A robot arm's shoulder needs to know at power-up which side of home it stands on. This flag turns with the shoulder's drive wheel and blocks a fixed optical sensor whenever the arm is behind home. From home back to the hard stop is 49.3°.

Heights are from the wheel's upper face, radii from its axis.

- Wheel: a hub of 22 mm diameter rises from the face. Two M2.5 threads lie at radius 18.5 mm, 12° each side of the flag's middle.
- Belt: its back runs at radius 27.6 mm, 0.5 mm below the face.
- Sensor: a slot 3.1 mm wide, centred on radius 28.5 mm. Its mouth is 3.2 mm up and its floor 10.8 mm up.
- No load but its own weight; clean room.
- 200 a year.

A narrow tab would mark one point and leave the controller guessing which way to move. A sector of 52° covers the 49.3° behind home with 2.7° to spare, and its edge is home itself.

The blade is a curved wall 1.5 mm thick on radius 28.5 mm, with at least 0.6 mm free on each side in the slot. It stands 8.8 mm high, so it enters the slot by 5.6 mm and stays 2 mm off its floor. The foot is 2 mm thick and passes 1.2 mm under the sensor's mouth. Its inner edge is an arc of 11.1 mm radius, which lies close against the hub and helps to place the flag.

Bending a curved wall from sheet would need a tool that 200 a year can't repay. It is milled from 6061-T6 plate instead, then turned over and faced to thickness in soft jaws.

The model, in CadQuery:

```python
"""Reach flag."""

import math
import cadquery as cq

CLEAR = {2: 2.4, 2.5: 2.9, 3: 3.4, 4: 4.5, 5: 5.5}


def polar(r, angle):
    return r * math.cos(math.radians(angle)), r * math.sin(math.radians(angle))


SECTOR_ANGLE, SECTOR_R, SECTOR_WALL, SECTOR_T, SECTOR_H = 52, 28.5, 1.5, 2, 8.8
SECTOR_SCREW_R, SECTOR_SCREW_ANGLES = 18.5, (-12, 12)
SECTOR_HOLES = [polar(SECTOR_SCREW_R, a) for a in SECTOR_SCREW_ANGLES]
REACH_HUB = 22


def sector_shape():
    """The reach flag in plan, about +x; it lies against the reach wheel's hub."""
    inner, outer = REACH_HUB / 2 + 0.1, SECTOR_R + SECTOR_WALL / 2
    return (
        cq.Workplane("XY")
        .moveTo(*polar(inner, -SECTOR_ANGLE / 2))
        .lineTo(*polar(outer, -SECTOR_ANGLE / 2))
        .threePointArc((outer, 0), polar(outer, SECTOR_ANGLE / 2))
        .lineTo(*polar(inner, SECTOR_ANGLE / 2))
        .threePointArc((inner, 0), polar(inner, -SECTOR_ANGLE / 2))
        .close()
    )


vane = (
    sector_shape()
    .extrude(SECTOR_H)
    .faces(">Z")
    .workplane(origin=(0, 0, SECTOR_H))
    .circle(SECTOR_R - SECTOR_WALL / 2)
    .cutBlind(-(SECTOR_H - SECTOR_T))
    .pushPoints(SECTOR_HOLES)
    .circle(CLEAR[2.5] / 2)
    .cutThruAll()
)

result = vane
```
